The controls of a 1.2 m high cleaning robot sit on its upright back, centred 925 mm above the floor. This housing holds them. x is from its middle, seen from behind; y is up.

- Fixing: four M5 at x ±177, y ±100, in bosses 30 mm wide that stand 1 mm proud of a flat back.
- Touchscreen 200 × 140, M4 on a 75 mm square, centred at x −42, with a lead through its middle.
- Emergency stop and key switch beside it: 22 mm barrels, 32 mm deep behind the face, plus room for leads to bend.
- The user stands and looks down at it.
- Leads arrive from below, three together, out of the robot's back at x −140, 425 mm below the housing's middle.
- The stop is struck with the flat hand.
- Splashes and detergent when tanks are filled above it.
- 400 a year.

A standing user looks down on the screen, so the face leans back 15° to look upward. That makes the housing a wedge, 68 mm deep in the middle.

At 400 a year I vacuum form it in ABS, 3 mm thick when finished. Forming needs draft and generous corners, so the sides taper 7° and the face's edges have 10 mm radii. The open back faces the robot, and the bosses hold it 1 mm off.

A 376 × 244 mm flange carries the four screws outside the 336 × 204 mm tub, so no fixing screw has to be reached from inside it.

Stop and key sit one above the other at x 108, 68 mm apart. Behind the upper one the tub is 59 mm deep. The 32 mm barrel leaves about 28 mm for its leads.

The leads enter through a 25 mm hole in the lower side, where spilled water runs off and not in.

Unsealed, two joints would let splashes in: the 1 mm slit behind the flange's top edge and sides, and the joint behind the screen, which leads to the 24 mm hole for its lead. So I stick soft closed-cell foam, 2 mm thick and 6 mm wide, behind the flange, and the screws squeeze it to 1 mm. It runs along the top, where the flange reaches 7 mm above the bosses, and down each side between them. It butts against the bosses, so that no water passes beside them. The screen gets a bead of neutral-cure silicone along its top and sides; whoever changes the screen cuts the bead and lays a new one. Both seals stay open at the bottom, to drain.

The model, in build123d:

```python
"""Console."""

import math
from functools import cache
from build123d import *

COVER = 3
OUTLET_AT = (120, 280)
SIGHT_AT = (60, 310)
HOSE_D = 44
STANDPIPE_Z = (545, 1062)
WATER_X = 100
CONSOLE = (376, 244)
CONSOLE_TUB = (336, 204, 68)
CONSOLE_SLOPE = 15
CONSOLE_SCREWS = ((-177, 177), (-100, 100))
SCREEN_X = -42
VESA = 75
SWITCH_AT = (108, 34)
SWITCH_D = 22
HOSE_Z = STANDPIPE_Z[0] - 3 * HOSE_D - 2  # height of two hose holes in the robot's back; this part does not need it
CONSOLE_WAY_D = 25
# Holes in the robot's back: x, which runs against this part's x, and height above the floor. The leads come out at "console"
REAR_WAYS = {"suction": (29, HOSE_Z), "drain": (-62, HOSE_Z), "console": (140, 500), "charge": (-140, 350), "sight": (125, SIGHT_AT[1]), "cock": (WATER_X, OUTLET_AT[1]), "release": (140, 400)}


def sin(degrees):
    return math.sin(math.radians(degrees))


def cos(degrees):
    return math.cos(math.radians(degrees))


def tan(degrees):
    return math.tan(math.radians(degrees))


def rounded(points, closed=True):
    """Lines through (x, y) or (x, y, corner radius)."""
    spots, ends, edges = [Vector(*p[:2]) for p in points], [], []
    for k, (p, here) in enumerate(zip(points, spots)):
        if len(p) < 3 or not p[2]:
            ends.append((here, None, here))
            continue
        u, v = (spots[k - 1] - here).normalized(), (spots[(k + 1) % len(spots)] - here).normalized()
        half = u.get_angle(v) / 2
        ends.append((here + u * (p[2] / tan(half)), here + (u + v).normalized() * (p[2] / sin(half) - p[2]), here + v * (p[2] / tan(half))))
    for k, (first, middle, last) in enumerate(ends):
        if middle is not None:
            edges.append(Edge.make_three_point_arc(first, middle, last))
        following = ends[(k + 1) % len(ends)][0]
        if (closed or k < len(ends) - 1) and (following - last).length > 1e-6:
            edges.append(Edge.make_line(last, following))
    return Wire(edges)


def outline(points, grow=0):
    wire = rounded(points)
    return Face(wire.offset_2d(grow) if grow else wire)


def oblong(x0, x1, y0, y1, radius=0):
    return [(x0, y0, radius), (x1, y0, radius), (x1, y1, radius), (x0, y1, radius)]


def slab(plane, shape, start, end, mode=Mode.ADD):
    """Extrudes a sketch, or an outline's points, from start to end along the plane's normal."""
    face = outline(shape) if isinstance(shape, list) else shape
    return extrude(face.moved(plane.offset(start).location), end - start, dir=plane.z_dir, mode=mode)


def at(point, way=(0, 0, 1)):
    return Plane(point, z_dir=way).location


def drilled(found):
    """Holes by diameter, depth and place, in a wall that may be curved."""
    add([Solid.make_cylinder(d / 2, depth + 3, Plane(place).offset(-depth)) for d, depth, place in found], mode=Mode.SUBTRACT)


def grid(xs, ys, z=0):
    return [Pos(x, y, z) for x in xs for y in ys]


def centred(width, length, radius=0, x=0, y=0):
    return oblong(x - width / 2, x + width / 2, y - length / 2, y + length / 2, radius)


def spread(width, length, z=0):
    return grid((-width / 2, width / 2), (-length / 2, length / 2), z)


def console_face():
    return Pos(Z=CONSOLE_TUB[2]) * Rot(X=-CONSOLE_SLOPE)


@cache
def console_form(wall=0):
    """The tub that stands on the console's flange; with the wall, the forming tool."""
    with BuildPart() as form:
        extrude(outline(centred(*CONSOLE_TUB[:2], 24), -wall / cos(7)), 110, dir=(0, 0, 1), taper=7)
        split(bisect_by=Plane(console_face()).offset(-wall), keep=Keep.BOTTOM)
        fillet(form.faces().sort_by(Axis.Z)[-1].edges(), 10 - wall)
    return form.part


def console_holes():
    face, (x, y) = console_face(), SWITCH_AT
    found = [*((4.5, face * Pos(SCREEN_X, 0) * place) for place in spread(VESA, VESA)), (24, face * Pos(SCREEN_X, 0)), *((SWITCH_D + 0.5, face * Pos(x, side * y)) for side in SIDES),
             *((5.5, place) for place in grid(*CONSOLE_SCREWS, COVER)), (CONSOLE_WAY_D, console_way())]
    return [(d, 5, place) for d, place in found]


def console_way():
    return at((-REAR_WAYS["console"][0] + 20, 24 * tan(7) - CONSOLE_TUB[1] / 2, 24), (0, -cos(7), sin(7)))


SIDES = (1, -1)

# Fitted later, and not drawn: foam behind the flange's top and sides, and silicone along the screen's
with BuildPart() as console:
    slab(Plane.XY, centred(*CONSOLE, 10), 0, COVER)
    add(console_form())
    fillet(console.faces().filter_by(Plane.XY).sort_by(Axis.Z)[1].inner_wires()[0].edges(), 1.5)
    add(console_form(COVER), mode=Mode.SUBTRACT)
    drilled(console_holes())

result = console.part
```
